- The part of a vacuum oven's door latch that the user holds: turned by 90° to latch, pulled to open the door.
- Datum: the door's front face, on the spindle's axis.
- The spindle is 9.95 mm thick and ends 47.5 mm in front of the door. A 3 x 18 mm cross pin at 39.5 mm joins the two.
- The handle's fixed hub is 20 mm wide and ends at 30 mm. A wave spring, 11.5 mm inside and 15.5 mm outside, stands 0.5 mm out of it and presses on this part with 44 N. If the latch is overloaded, this part must land on the hub.
- Turning load: 20 N from finger and thumb at each end.
- The base plate behind the fingers is 8 mm thick.
- Room: 85 mm round the axis, 120 mm in front of the door.
- We need 400 a year.

The user has to turn this and also pull on it, so it is a T with space behind its arms. The bar is 73 mm long, so finger and thumb, with 20 N at each end, make 20 x 73 = 1460 N·mm, or 1.5 N·m. Its underside flares out from the neck and lies about 50 mm in front of the door, which leaves 42 mm over the base plate for fingers. The arms thin to 6 mm at the tips.

The neck is 19 mm wide. It covers the wave spring and lands on the 20 mm hub if the latch is overloaded.

The 10 mm bore is 18 mm deep, 1 mm more than the spindle enters, so the cross pin alone sets the position. The pin's hole is reamed to 2.98 mm for a press fit. At full effort each end of the pin carries 1460 / 10 = 146 N, or 21 MPa in shear.

At 400 a year a die wouldn't pay, so it is milled from 6061-T6 flat bar and powder coated, with the bores masked.

The part in OpenSCAD (millimetres):

```openscad
// Grip. z = 0 is the neck's end, 30.5 mm in front of the door's face; z runs away from the door.

$fn = 96;

SIDES = [-1, 1];
GRIP_L = 73;
GRIP_W = 20;
GRIP_END = 13;
GRIP_H = 27.5;
GRIP_FLARE = [[9.5, 15.5], [15.5, 19.5], [37.5, 21.5]];  // radius and height of its underside, from the neck out
GRIP_PIN = 9;
GRIP_BORE = 18;
SPINDLE_D = 10;
PIN_D = 3;
PIN_HOLE = PIN_D - 0.02;
REAM = 0.2;
TOP_R = 1;  // rounding of the top edge
eps = 0.01;

// Arc of radius r in the inner corner b, on the way from a to c.
function inner_fillet(a, b, c, r, steps = 16) =
    let (
        u = (a - b) / norm(a - b),
        v = (c - b) / norm(c - b),
        half = acos(u * v) / 2,
        centre = b + (u + v) / norm(u + v) * r / sin(half),
        mid = atan2(-u[1] - v[1], -u[0] - v[0]),
        sweep = 90 - half
    )
    [for (i = [0 : steps])
        let (t = mid + sweep * (1 - 2 * i / steps))
        centre + r * [cos(t), sin(t)]];

// Outline of the grip: bowed flanks and square ends.
module barrel(length, width, end) {
    bow = (width - end) / 2;
    flank_r = (pow(length / 2, 2) + pow(bow, 2)) / (2 * bow);
    offset(r = 1.5) offset(delta = -1.5)
        intersection() {
            square([2 * width, length], center = true);
            intersection_for (s = SIDES)
                translate([s * (flank_r - width / 2), 0])
                    circle(flank_r, $fn = 720);
        }
}

module grip_section() {
    neck = GRIP_FLARE[0];
    knee = GRIP_FLARE[1];
    rim = GRIP_FLARE[2];
    polygon(concat(
        [[0, 0], [neck[0], 0]],
        inner_fillet([neck[0], 0], neck, knee, 4.5),
        inner_fillet(neck, knee, rim, 8),
        [rim, [rim[0], GRIP_H], [0, GRIP_H]]
    ));
}

// The barrel's outline at full height, with its top edge rounded.
module grip_block() {
    hull() {
        translate([0, 0, -eps])
            linear_extrude(GRIP_H - TOP_R + eps)
                barrel(GRIP_L, GRIP_W, GRIP_END);
        for (a = [7.5 : 7.5 : 90])
            translate([0, 0, GRIP_H - TOP_R * (1 - sin(a)) - eps])
                linear_extrude(eps)
                    offset(delta = -TOP_R * (1 - cos(a)))
                        barrel(GRIP_L, GRIP_W, GRIP_END);
    }
}

difference() {
    intersection() {
        rotate_extrude($fn = 192) grip_section();
        grip_block();
    }
    translate([0, 0, -eps])
        cylinder(d = SPINDLE_D - REAM, h = GRIP_BORE + 1 + eps);
    translate([0, 0, -eps])
        cylinder(d = SPINDLE_D, h = GRIP_BORE + eps);
    translate([0, 0, GRIP_PIN])
        rotate([90, 0, 90])
            cylinder(d = PIN_HOLE, h = 2 * GRIP_W, center = true);
}
```
